Design the fixed base of a six-axis robot arm, 60 a year. Datum: centre of its mounting face, z up.

- Below: a steel plate with four M8 threads on a 150 square and two 6 mm pins, 8 proud, at x ±108; the one at +108 is a diamond pin, which locates along y only. A sheet deck round it leaves a 256 hole.
- Inside: a drive unit lowered from above. Its ring is 170 across and rests at z 163. Twelve M6 screws on a 158 circle hold it from above. The body below is 129 across and hangs to z 68.
- Above: the turning link, 188 across, starts at z 227.
- At the back: a cable socket on a horizontal axis at z 42, with a 17 mm body and four M3 screws on a 25 square. Its leads are plugged in from below.
- Loads: 841 N m about z; tilting of 690 N m steadily and 967 in a hard stop.
- Dusty indoor air; the outside is visible.

A hollow, curved body with one deep seat would waste most of a billet, and 60 a year don't pay for a die. I sand cast it in A356, machine the seat and faces, and paint it.

The outside runs from 242 at the plate to 188 at the top, flush with the turning link. The seat is 170.04 across and 63 deep, which leaves 9 mm of wall at the rim. Under it a ledge 21 thick takes the M6 threads, and its 142 bore lets the drive's body through. Below that a 150 core stays open at the bottom, so the socket's leads can be plugged in.

Four drafted pockets give the M8 screws room over pads cast 18 thick. The cast wall alone would clear a 13 mm head by only 0.3, which is less than sand casting holds. So each pad is spot-faced 15 across from above, down to 16 thick, by a cutter with 210 of reach and a pilot in the screw's hole; it also trims the wall wherever that stands in the head's way down, and so leaves the head 1 mm all round. In a hard stop square to the pattern each screw of the loaded pair takes 967 / (2 x 0.15) = 3.2 kN. The arm turns, so the tilt can also lie along the diagonal, where one screw takes up to 967 / 0.212 = 4.6 kN; an M8 of class 8.8 has a proof load of 21 kN. Two reamed holes of 6.05 fit the pins, which back the screws' grip against twisting. A boss at the back is milled flat for the socket.

CAD program (build123d, mm):

```python
"""Foot."""

import math
from functools import cache
from types import SimpleNamespace as Sizes
from build123d import *

HERE = Location()
TO_PLUS_Y = Rot(-90, 0, 0)
FLIP = Rot(180, 0, 0)
PITCH = {2.5: 0.45, 3: 0.5, 4: 0.7, 5: 0.8, 6: 1, 8: 1.25, 10: 1.5, 12: 1.75, 16: 2, 22: 1.5}
CLEAR = {2.5: 2.9, 3: 3.4, 4: 4.5, 5: 5.5, 6: 6.6, 8: 9, 10: 11, 12: 13, 16: 17.5}
SUNK_HEAD = 2.24  # ISO 10642: head over thread diameter


def rod(d, z0, z1, at=HERE):
    return Solid.make_cylinder(d / 2, abs(z1 - z0), Plane((0, 0, min(z0, z1)))).moved(at)


def block(x0, x1, y0, y1, z0, z1, at=HERE):
    return Solid.make_box(abs(x1 - x0), abs(y1 - y0), abs(z1 - z0), Plane((min(x0, x1), min(y0, y1), min(z0, z1)))).moved(at)


def turned(profile, at=HERE):
    """A body of revolution about z from corners (radius, z)."""
    with BuildPart() as part:
        with BuildSketch(Plane.XZ):
            with BuildLine():
                Polyline(profile, close=True)
            make_face()
        revolve(axis=Axis.Z)
    return part.part.solid().moved(at)


def outline(corners):
    """A face in XY from corners (x, y), or (x, y, radius) where they are rounded."""
    with BuildSketch() as sketch:
        with BuildLine():
            Polyline([c[:2] for c in corners], close=True)
        make_face()
        for x, y, radius in (c for c in corners if len(c) > 2):
            fillet(sketch.vertices().sort_by_distance((x, y, 0))[0], radius)
    return sketch.sketch.face()


def barrel(rows, at=HERE, before=(), edge=0):
    """A body of revolution about z through a smooth line of (radius, z), after a straight run; edge rounds its smaller end."""
    first, last = [*before, *rows][0], rows[-1]
    with BuildPart() as part:
        with BuildSketch(Plane.XZ) as half:
            with BuildLine():
                Spline(rows)
                Polyline(last, (0, last[1]), (0, first[1]), *before, rows[0])
            make_face()
            if edge:
                fillet(half.vertices().sort_by_distance(min(first, last))[0], edge)
        revolve(axis=Axis.Z)
    return part.part.solid().moved(at)


def ring(pcd, count, z=0, start=0):
    """Places on a pitch circle, with z along its axis."""
    return [Rot(0, 0, start + 360 * k / count) * Pos(pcd / 2, 0, z) for k in range(count)]


def grid(xs, ys, z=0, facing=HERE):
    return [Pos(x, y, z) * facing for x in xs for y in ys]


def holes(places, d, depth, at=HERE, **more):
    """Drilled holes that start at the places and run along their -z: tap and thread, sink (countersink), ream, flat (bottom)."""
    return [Sizes(**{"at": at * place, "d": d, "depth": depth, "tap": 0, "thread": 0, "sink": 0, "ream": False, "flat": False, **more}) for place in places]


def tapped(places, m, thread, at=HERE, through=False):
    """A blind thread has three pitches of drilled hole under it; through a wall, the tap runs two pitches past."""
    thread += 2 * PITCH[m] * through
    return holes(places, round(round((m - PITCH[m]) * 20) / 20, 2), thread + (2 if through else 3) * PITCH[m], at, tap=m, thread=thread)


def passing(places, m, depth, at=HERE, sunk=False):
    return holes(places, CLEAR[m], depth + 0.5, at, sink=round(SUNK_HEAD * m + 0.6, 1) * sunk)


def cutter(hole):
    r, mouth = hole.d / 2, max(hole.d, hole.tap, hole.sink) / 2
    top = [(mouth, -hole.thread), (r, -hole.thread)] if hole.tap else [(mouth, 0), (r, r - mouth)] if hole.sink else []
    tip = 0 if hole.flat else r / math.tan(math.radians(59))
    return turned([(0, 0.3), (mouth, 0.3), *top, (r, -hole.depth), (0, -hole.depth - tip)], hole.at)


def cut(*tools):
    """Takes the bodies off the part that is being built."""
    add(list(tools), mode=Mode.SUBTRACT)


def drill(list_of_holes):
    for flat in (False, True):
        if tools := [cutter(h) for h in list_of_holes if h.flat == flat]:
            cut(*tools)


GROOVE_ROOM = 0.1


def retainer(sold_as, seat, groove, wall, t):
    """A retaining ring for a shaft or a bore of the seat's diameter, and its groove's diameter."""
    return Sizes(sold_as=sold_as, seat=seat, groove=groove, wall=wall, t=t, inside=groove > seat, width=t + GROOVE_ROOM)


SEAT_PLAY = 0.04
BEARING_L = 7
PLATE_T = 10
PLATE_SPIGOT = 2
BOARD_T = 1.6
BOARD_GAP = 8
SEAM_GAP = 1
DOWEL_SLIP = 0.05  # a dowel is pressed into one piece, and the other is reamed this much larger
WIDE_BOARD = Sizes(d=99, bore=24, pcd=90, notch=36, inner_track=36, outer_track=52, plugs=34, torque_plug=(-15, 36), amps=47)


def joint_size(**given):
    """A drive unit's given sizes, and those that follow from them."""
    j = Sizes(**given)
    j.case_z = -j.gear_l - j.case_t  # the motor case's flange rests here
    j.seat_depth = j.flange_t - j.case_z
    j.shaft_ring = retainer(f"snap ring SW {j.journal} for a shaft", j.journal, j.grooves[0], j.ring_wall, j.ring_t)
    j.bore_ring = retainer(f"snap ring SB {j.bearing_d} for a bore", j.bearing_d, j.grooves[1], j.ring_wall, j.ring_t)
    j.floor_z = j.case_z - 1  # of the stator's cup
    j.front_z = j.floor_z + 2 * j.ring_t  # rear face of the front bearing
    j.bearing_grip = 0.022 if j.bearing_d > 40 else 0.014  # the case's press on its outer ring
    j.lip_t = j.ring_t + 0.4
    j.nose_z = j.front_z + BEARING_L + j.lip_t + j.seal_l
    j.stator_z = j.case_z - 2
    j.plate_z = j.stator_z - j.stator_l - PLATE_SPIGOT - 1
    j.rear_z = j.plate_z + PLATE_SPIGOT - 1  # front face of the rear bearing
    j.brake_z = j.plate_z - PLATE_T
    j.code_z = j.brake_z - j.brake_l
    j.reader_z = j.brake_z - j.spacer
    j.drive_z = j.reader_z - BOARD_T - BOARD_GAP
    j.case_pcd = (j.stator_d + j.case_d) / 2
    j.sensor_z = j.flange_t + SEAM_GAP
    j.rim_z, j.rim_l = 2 * j.rim_m, 3 * j.rim_m + 1  # for the turning link's screws; not used in this part
    j.dowel_d, j.dowel_l, j.dowel_pcd = j.dowel
    j.tail_bearing, j.tail_d, j.tail_seat = j.tail
    j.tie_sunk = j.gear_l - j.gear_step + j.case_t - 1 - j.tie_screw
    return j


LARGE = joint_size(name="Large", size=40, ratio=160, gear_d=170, gear_l=44, gear_step=7, gear_pcd=158, gear_m=6, gear_n=12, gear_screw=55, slip=0.08, ledge_d=142,
                   out_d=136, out_bore=108, out_pcd=122, out_n=12, out_screw=16, flange_t=11, wave_l=20, case_t=8, case_d=129, nose_d=62,
                   stator_d=115, stator_bore=76, stator_l=36, journal=40, bearing_d=52, seal_l=7, tube_d=30, tube_wall=3, tube_body=32, tail=("6706", 30, 37), tie_screw=40,
                   brake_d=78, brake_pcd=70, brake_l=19, spacer=30, lead_r=43, lead_d=7, board=WIDE_BOARD,
                   grooves=(39, 53.3), ring_wall=2.3, ring_t=1.5, band=21, sensor_d=174, sensor_t=16, rim=15, rim_m=6, rim_n=16, hub_d=80, hub_pcd=52, hub_m=8, hub_screw=30, spoke=20, slit=6, beam=20, window_r=3.5,
                   dowel=(6, 16, 60), grip=0.05, motor_nm=3.9, nm_per_amp=0.15, brake_nm=5, rated=468, peak=841, gear_g=(2500, 2100, 600), motor_g=(1000, 420), brake_g=(520, 70), bearing="6808")


def gear_ring(j, z=0):
    return ring(j.gear_pcd, j.gear_n, z, 15)


SEAM_1 = 226
BASE_D = 188
FOOT_D, FOOT_BORE, FOOT_RIM, FOOT_SQUARE, FOOT_PAD = 242, 150, 12, 150, 16
FOOT_SKIN = [(119.5, FOOT_RIM + 2), (110, 42), (101, 75), (97, 115), (95.3, 170), (BASE_D / 2, SEAM_1)]
STOCK = 2
PRINT_L = 40
SEAM_IN_FOOT = Pos(0, 0, SEAM_1)


def ledge_t(j):
    return 3 * j.gear_m + 3


def seat_cutter(j, at):
    r = (j.gear_d + SEAT_PLAY) / 2
    return turned([(0, 1), (r + 0.5, 1), (r + 0.5, 0), (r, -0.5), (r, -j.seat_depth), (0, -j.seat_depth)], at)


FOOT_BOLTS = grid((-FOOT_SQUARE / 2, FOOT_SQUARE / 2), (-FOOT_SQUARE / 2, FOOT_SQUARE / 2))  # 4 x M8 on a 150 square
FOOT_SPOT_D = 15  # the spot-face under each M8 head; the pads are cast higher by the stock
FOOT_DOWELS = grid((-108, 108), (0,))
FOOT_PLUG = Pos(0, 0, 42) * TO_PLUS_Y * Pos(0, 0, 122)  # the harness's socket, on a boss at the back


@cache
def foot_skin():
    with BuildPart() as part:
        add(barrel(FOOT_SKIN, Rot(0, 0, 90), before=[(FOOT_D / 2, 0), (FOOT_D / 2 - 0.3, FOOT_RIM)]))
        cut(*[turned([(0, FOOT_PAD), (15.6, FOOT_PAD), (16, FOOT_PAD + 0.4), (18.2, 135), (0, 135)], at) for at in ring(229.8, 4, STOCK, 45)])
        add(Solid.make_loft([outline([(-w, 90), (w, 90), (w, y, 5), (-w, y, 5)]).outer_wire().moved(Pos(0, 0, z)) for w, y, z in ((24, 125.5, 0), (22, 124, 64))]))
    return part.part


@cache
def foot_room():
    j = LARGE
    with BuildPart() as part:
        add(rod(FOOT_BORE, -PRINT_L, SEAM_1 - j.seat_depth - ledge_t(j)))
        add(rod(j.ledge_d, 0, SEAM_1))
        add(rod(j.gear_d - 2 * STOCK, STOCK - j.seat_depth, PRINT_L, SEAM_IN_FOOT))
    return part.part


def foot_holes():
    j = LARGE
    under = [at * FLIP for at in FOOT_BOLTS]
    return (tapped(gear_ring(j, -j.seat_depth), j.gear_m, 11.5, SEAM_IN_FOOT) + passing(under, 8, FOOT_PAD) + holes([at * FLIP for at in FOOT_DOWELS], 6 + DOWEL_SLIP, 9, ream=True)
            + holes([FOOT_PLUG], 18, 50) + tapped(grid((-12.5, 12.5), (-12.5, 12.5)), 3, 8, FOOT_PLUG))


@cache
def make_foot():
    with BuildPart() as part:
        add(foot_skin())
        cut(foot_room(), seat_cutter(LARGE, SEAM_IN_FOOT), block(-40, 40, -60, 60, 0, 10, FOOT_PLUG))
        cut(*[rod(FOOT_SPOT_D, FOOT_PAD, SEAM_1, at) for at in FOOT_BOLTS])  # from above, past the rim
        drill(foot_holes())
    return part.part


result = make_foot()
```
